This part ties together the tops of two guide rods and hangs the lead screw that lifts a manipulator's stage.

Datum: midway between the rods' top ends, y to the back, z up. The rods are 19.02 mm, at x ±31.75, tapped M6. The screw's 8 mm journal is at y 5. It runs in a bush, 12 mm outside and 6 mm long, between two thrust bearings, 16 mm across, which seat at z 0.5 and z 7.2. A scale takes an M3 screw at x 50.8, y -2, z 3.9. The knob's 38.1 mm hub carries a dial and needs a mark to read against.

The screw pulls down with 230 N: probe 44, air 140, stage and bellows about 45. A 20 N change may sink the probe 0.03 mm in all. Sleeves rise to z -4.1, the knob starts at z 10.7, and the slides pass at y -19. Keep it light; it is baked at 200 °C. Quantity: 100 a year.

The screw hangs midway between two supports, so the bridge is a short beam: 101.6 x 31.75 x 12.7 mm, milled from aluminium and anodised.

The weakest section is at the screw, where bore and bearing seats cut the beam. There 230 N x 63.5 / 4 = 3.7 N m gives about 8 MPa. A 20 N change bends it by less than 0.001 mm, so stiffness costs no extra weight.

The rods enter 19.05 mm seats, 2.5 mm deep. M6 heads sink 6.5 mm into the top, which leaves 3.7 mm to clamp. Both thrust seats are 16.2 mm across and 3 mm deep; the 6.7 mm between them holds the pressed bush. With one bearing on each side, the screw is held whether the load pulls or pushes.

Rod seats, bush bore and lower thrust seat are cut in one set-up from below. The bridge is then turned over onto its milled underside for the upper thrust seat, which must lie parallel to the lower one, since a tilted seat would load the bearings on one side. A line 5 mm long, engraved from the hub's edge outward, is the dial's mark.

The model, in CadQuery:

```python
"""Bridge. Origin midway between the rods, in the underside, 2.5 mm below the rods' top ends."""

import cadquery as cq

PLATE = 12.7
WIDTH = 101.6  # along x
BREAK = 0.3
PITCH = {3: 0.5, 4: 0.7, 5: 0.8, 6: 1.0, 8: 1.25}
CLEARANCE = {3: 3.4, 4: 4.5, 5: 5.5, 6: 6.6, 8: 9.0}
COUNTERBORE = {3: 6.0, 4: 7.6, 5: 9.5, 6: 10.5, 8: 14.0}
M3_TAP = 7
ROD_D, ROD_X, ROD_Y = 19.05, 31.75, 84
BRIDGE_W = 31.75
HEAD_SINK_M6 = 6.5
BRIDGE_SEAT = 2.5
SCREW_Y = 89
THRUST_SEAT = 3
THRUST_SEAT_D = 16.2
BUSH_D = 12
HUB_D = 38.1
INDEX_L, INDEX_DEPTH = 5, 0.2
SCALE_Y = 82
SIDES = (-1, 1)


rods, screw_y = [(s * ROD_X, 0) for s in SIDES], SCREW_Y - ROD_Y

# The block with the bush's bore, and the rod and thrust seats with their lead-ins.
bridge = (
    cq.Workplane("XY")
    .box(WIDTH, BRIDGE_W, PLATE, centered=(True, True, False))
    .faces(">Z")
    .workplane(origin=(0, screw_y, 0))
    .cboreHole(BUSH_D, THRUST_SEAT_D, THRUST_SEAT)
    .faces("<Z")
    .workplane(origin=(0, screw_y, 0))
    .circle(THRUST_SEAT_D / 2)
    .cutBlind(-THRUST_SEAT)
    .faces("<Z")
    .workplane(origin=(0, 0, 0))
    .pushPoints(rods)
    .circle(ROD_D / 2)
    .cutBlind(-BRIDGE_SEAT)
    .faces("<Z or >Z")
    .edges("%CIRCLE")
    .chamfer(BREAK)
)

bridge = (
    bridge.faces(">Z")
    .workplane(origin=(0, 0, 0))
    .pushPoints(rods)
    .cboreHole(CLEARANCE[6], COUNTERBORE[6], HEAD_SINK_M6)
)

# A thread at its major diameter; the tap drill goes three pitches deeper.
bridge = (
    bridge.faces(">X")
    .workplane(origin=(0, SCALE_Y - ROD_Y, PLATE / 2))
    .cboreHole(3 - PITCH[3], 3, M3_TAP, M3_TAP + 3 * PITCH[3])
)

index = (
    cq.Workplane("YZ", origin=(HUB_D / 2, screw_y, PLATE))
    .polyline([(-INDEX_DEPTH, 0), (0, -INDEX_DEPTH), (INDEX_DEPTH, 0)])
    .close()
    .extrude(INDEX_L)
)

result = bridge.cut(index)
```
